Needed: the body-side half of a toy robot's right forearm, 100,000 a year. It closes the elbow and holds the hand, which turns by hand about the forearm's length.

Datum: the elbow axis on the seam; distances are down the arm, forward, and inward from the seam.

- The upper arm's elbow lug has a radius of 7 mm and reaches 5.6 mm inward. It bends 0 to 90°. Straight, the upper arm's back rim lands 5.1 mm above the axis; fully bent, its front lands 9 mm below the axis.
- The other half's elbow pin ends 5.6 mm inward in a spigot, 4.2 mm across and 1 mm long, for a 2.3 × 8 screw with a 4.4 mm head.
- A second such screw and spigot: 27.6 mm down, 2.5 mm back, spigot at the seam.
- Hand: axis 2.5 mm back, neck 6.8 mm, flange 10.4 mm across from 31.5 to 32.85 mm down, friction ring 7 × 1 under it at 0.8 mm. The hand begins 35.35 mm down.
- A trim ring's 2 mm pegs: 29.3 mm down, 3 mm forward and 8 mm back.
- 90 N pull on the hand, 0.34 N·m at the elbow.

I take the pull first. The hand's flange bears through its ring on the floor of the forearm, and this half carries 45 N. Round half of a 10.4 mm circle in a 1.6 mm wall, that is 1.7 MPa of shear. Bending where the floor meets the wall is higher, so the first mouldings need a pull test.

ABS in a two-plate mould parted on the seam suits such a half shell.

At the top the shell becomes a disc, 7.5 mm in radius, whose face is 10.6 mm from the seam. A notch clears the elbow lug by 0.15 mm. Behind it a 7.6 mm boss takes the pin's spigot, and the screw's head sits 8 mm inward, so it lies wholly below the disc's face.

The wrist screw has a 7 mm sleeve with its own spigot socket. The elbow's 0.34 N·m lands on a step 9 mm below its axis when bent, and on the back rim 5.1 mm above it when straight; both need a test too.

The part in CadQuery (millimetres):

```python
"""Right forearm inner. The seam is x = 0 and this half lies toward -x; y runs forward, z up the arm. The elbow axis is at y = 2.5, z = -32.7."""

import math
import cadquery as cq

DRAFT, RIB_DRAFT = 1.5, 0.7  # skins; bosses, ribs and recesses
SHUT_DRAFT = 3.5  # edges along which the halves of a mould shut
ARM_WALL = 1.6
FAR = 34  # beyond every skin
PEG_D = 2
CLEAR_D, RECESS_D = 2.5, 4.7
SLEEVE_D, SPIGOT_D = 7, 4.2  # a boss in one half enters a sleeve in the other
SPIGOT, SEAT = 1, 2.6  # from the joint face: the spigot's tip, the screw's head
UPPER_ARM_FRONT = 11.5
ELBOW, ELBOW_LUG_R, ELBOW_LUG_X, ELBOW_DISC_R = (2.5, -32.7), 7, 5.6, 7.5
# z, rear, front, inner and outer reach, fullness
FOREARM = ((-68, -9.7, 9.7, -9, 9.4, 2.2), (-59, -10.8, 10.8, -9.8, 10.5, 2.3), (-42, -11.5, 11.5, -9.8, 11, 2.5), (-23.5, -11.3, 11.3, -9.5, 10.5, 2.8))
ELBOW_HEM = [(-20, -27.6), (-8, -27.6), (ELBOW[0], -25.1)]  # between upper arm and forearm
ELBOW_FACE = 10.6
WRIST_SCREW = (0, -60.3)
WRIST_PEGS = [(5.5, -62), (-5.5, -62)]
WRIST_D = 7


def contour(rows, inset):
    """The skin's rows, closely set on curves that never overshoot them, and moved inward by inset."""
    steps = [math.hypot(b[0] - a[0], max(abs(q - p) for p, q in zip(a[1:5], b[1:5]))) for a, b in zip(rows, rows[1:])]
    rates = [[(q - p) / h for p, q in zip(a, b)] for a, b, h in zip(rows, rows[1:], steps)]
    inner = [[2 * p * q / (p + q) if p * q > 0 else 0 for p, q in zip(a, b)] for a, b in zip(rates, rates[1:])]
    slopes = [rates[0], *inner, rates[-1]]
    fine = []
    for k, h in enumerate(steps):
        count = math.ceil(h * 8)
        for t in (i / count for i in range(count + (k == len(steps) - 1))):
            weights = (1 + 2 * t) * (1 - t) ** 2, t * (1 - t) ** 2 * h, t * t * (3 - 2 * t), t * t * (t - 1) * h
            fine.append([sum(w * v for w, v in zip(weights, values)) for values in zip(rows[k], slopes[k], rows[k + 1], slopes[k + 1])])
    if not inset:
        return fine
    first, last, inward = rows[0][0], rows[-1][0], (0, 1, -1, 1, -1)
    moved, count = [], math.ceil((last - first) * 6)
    for u in (first + inset + (last - first - 2 * inset) * i / count for i in range(count + 1)):
        near = [row for row in fine if u - inset < row[0] <= u + inset]
        reach = [math.sqrt(max(inset**2 - (row[0] - u) ** 2, 0)) for row in near]
        sides = [inward[i] * max(inward[i] * row[i] + d for row, d in zip(near, reach)) for i in range(1, 5)]
        moved.append([u, *sides, near[len(near) // 2][5]])
    return moved


def spread(rows, steps, count):
    """Rows at count + 1 even distances along a run of rows that lie those steps apart."""
    run = [0]
    for step in steps:
        run.append(run[-1] + step)
    even = []
    for k in range(count + 1):
        s = run[-1] * k / count
        i = next((i for i, r in enumerate(run) if r > s), len(run) - 1)
        t = (s - run[i - 1]) / (run[i] - run[i - 1])
        even.append([p + (q - p) * t for p, q in zip(rows[i - 1], rows[i])])
    return even


def body(inset=0.0, past=0.0):
    """The half of the skin on this side of its seam, moved inward by inset and reaching past the seam. It leans in by the draft."""
    fine = contour(FOREARM, inset)
    steps = [math.hypot(b[0] - a[0], 1.2 * max(abs(q - p) for p, q in zip(a[1:5], b[1:5]))) for a, b in zip(fine, fine[1:])]
    count, slope = min(max(round(sum(steps) / 2.6), 14), 32), math.tan(math.radians(DRAFT))
    sections = []
    for k, (u, v0, v1, w0, w1, full) in enumerate(spread(fine, steps, count)):
        high, crest, half = past - w0, (v0 + v1) / 2, (v1 - v0) / 2
        tilt = slope * (max(1 - 4 * k / count, 0) - max(4 * k / count - 3, 0))
        lean, arc = slope * high, []
        for j in range(201):
            rise = math.sin(min(j, 200 - j) * math.pi / 200) ** (2 / full)
            out = math.sin(abs(j - 100) * math.pi / 200) ** (2 / full)
            arc.append((past - high * rise, crest + math.copysign(half - lean * rise, 100 - j) * out, u + tilt * high * rise))
        lengths = [math.dist(a, b) for a, b in zip(arc, arc[1:])]
        points = [cq.Vector(*p) for p in spread(arc, lengths, 12)]
        ways = [cq.Vector(-way * high, -lean, way * tilt * high).normalized() * (sum(lengths) / 12) for way in (1, -1)]
        spline = cq.Edge.makeSpline(points, tangents=ways, parameters=list(range(13)), scale=False)
        sections.append(cq.Wire.assembleEdges([spline, cq.Edge.makeLine(points[-1], points[0])]))
    cover = max(cq.Solid.makeLoft(sections).Faces(), key=lambda f: f.Area())
    edges = sorted(cover.Edges(), key=lambda e: -e.Center().x)  # the two along the seam come first
    chords = [cq.Edge.makeLine(e.startPoint(), e.endPoint()) for e in edges[2:]]
    loops = [edges[:2] + chords, *([e, chord] for e, chord in zip(edges[2:], chords))]
    flats = [cq.Face.makeFromWires(cq.Wire.assembleEdges(loop)) for loop in loops]
    return cq.Solid.makeSolid(cq.Shell.makeShell([cover, *flats]))


def outline(corners, level, grow=0.0):
    """A closed wire at x = level through corners (y, z) or (y, z, radius), moved outward by grow."""
    points = [cq.Vector(level, *c[:2]) for c in corners]
    turn = math.copysign(1, sum(a.cross(b).x for a, b in zip(points, points[1:] + points[:1])))
    runs = []
    for k, corner in enumerate(corners):
        before, after = (points[k] - points[k - 1]).normalized(), (points[(k + 1) % len(points)] - points[k]).normalized()
        bend = math.atan2(before.cross(after).x, before.dot(after))
        tip = points[k] + (before + after).cross(cq.Vector(turn, 0, 0)) * (grow / (1 + math.cos(bend)))
        if len(corner) == 2:
            runs.append([tip])
        else:
            radius = corner[2] + grow * turn * math.copysign(1, bend)
            leg, dip = radius * math.tan(abs(bend) / 2), radius / math.cos(bend / 2) - radius
            runs.append([tip - before * leg, tip + (after - before).normalized() * dip, tip + after * leg])
    edges = []
    for run, following in zip(runs, runs[1:] + runs[:1]):
        if len(run) == 3:
            edges.append(cq.Edge.makeThreePointArc(*run))
        edges.append(cq.Edge.makeLine(run[-1], following[0]))
    return cq.Wire.assembleEdges(edges)


def prism(corners, start, end, draft=RIB_DRAFT, grow=0.0):
    """A rib, pad or pocket along x, with that outline at start; it widens toward end by the draft."""
    wider = grow + abs(end - start) * math.tan(math.radians(draft))
    return cq.Solid.makeLoft([outline(corners, start, grow), outline(corners, end, wider)], True)


def turned(profile, at):
    """A body of revolution along x through corners (radius, level); levels count from the seam toward -x."""
    return (
        cq.Workplane("XY", origin=(0, *at))
        .polyline([(-level, radius) for radius, level in profile])
        .close()
        .revolve(360, (0, 0, 0), (1, 0, 0))
    )


def depth(skin, at):
    """How far from the seam a skin lies over a place."""
    inside = cq.Edge.makeLine(cq.Vector(-1, *at), cq.Vector(-FAR, *at)).intersect(skin)
    return max(-v.X for v in inside.Vertices())


def column(at, diameter, face=-0.5):
    """A boss that stands in a half shell, from face to the wall."""
    r, length = diameter / 2, FAR - face
    return cq.Solid.makeCone(r, r + length * math.tan(math.radians(RIB_DRAFT)), length, cq.Vector(-face, *at), cq.Vector(-1, 0, 0))


def counterbore(at, face=0.0, seat=SEAT):
    """Through a sleeve: the socket for the spigot, the screw's hole, and the recess for its head."""
    r, flare = SPIGOT_D / 2 + 0.08, FAR * math.tan(math.radians(RIB_DRAFT))
    levels = [(0, -0.2), (r + 0.3, -0.2), (r, 0.3), (r, SPIGOT), (CLEAR_D / 2, SPIGOT), (CLEAR_D / 2, seat), (RECESS_D / 2, seat), (RECESS_D / 2 + flare, FAR), (0, FAR)]
    return turned([(radius, level + face) for radius, level in levels], at)


ELBOW_CHEEK, ELBOW_SEAT = ELBOW_LUG_X + 0.02, 2.4
ELBOW_STOP_Z = ELBOW[1] - (UPPER_ARM_FRONT - ELBOW[0]) - 0.03  # the upper arm's front lands here


def forearm_outside(inset=0.0):
    r, face, past = ELBOW_DISC_R - inset, ELBOW_FACE - inset, 0.3 * (inset > 0)
    hem = [*ELBOW_HEM, (ELBOW[0], ELBOW_STOP_Z), (20, ELBOW_STOP_Z), (20, -18), (-20, -18)]
    return (
        cq.Workplane(obj=body(inset, past))
        .cut(prism(hem, 0.6, -FAR, grow=inset))
        .union(turned([(0, -past), (r, -past), (r - 0.15, face - 0.7), (r - 0.9, face), (0, face)], ELBOW))
    )


def elbow_notch():
    """An opening in the shell: it has that outline where it ends, and widens toward the seam."""
    y, z = ELBOW
    corners = [(y - ELBOW_LUG_R - 0.3, -20), (y - ELBOW_LUG_R - 0.3, z - 8.3, 6), (20, z - 8.3), (20, -20)]
    return prism(corners, -(ELBOW_LUG_X + 0.15), 0.6, SHUT_DRAFT, -0.1)


def make_right_forearm_inner():
    hollow = (
        forearm_outside(ARM_WALL)
        .cut(column(WRIST_SCREW, SLEEVE_D))
        .cut(column(ELBOW, SLEEVE_D + 0.6, ELBOW_CHEEK))
    )
    wrist = cq.Workplane("XY", origin=(0, 0, -70)).circle(WRIST_D / 2).extrude(5)
    part = forearm_outside().cut(hollow).cut(elbow_notch()).cut(wrist)

    skin = body()
    for at in WRIST_PEGS:
        floor = depth(skin, at) - 4
        part = part.cut(cq.Workplane("YZ", origin=(-floor, *at)).circle((PEG_D + 0.1) / 2).extrude(floor - FAR))

    return part.cut(counterbore(WRIST_SCREW)).cut(counterbore(ELBOW, ELBOW_CHEEK, ELBOW_SEAT))


result = make_right_forearm_inner()
```
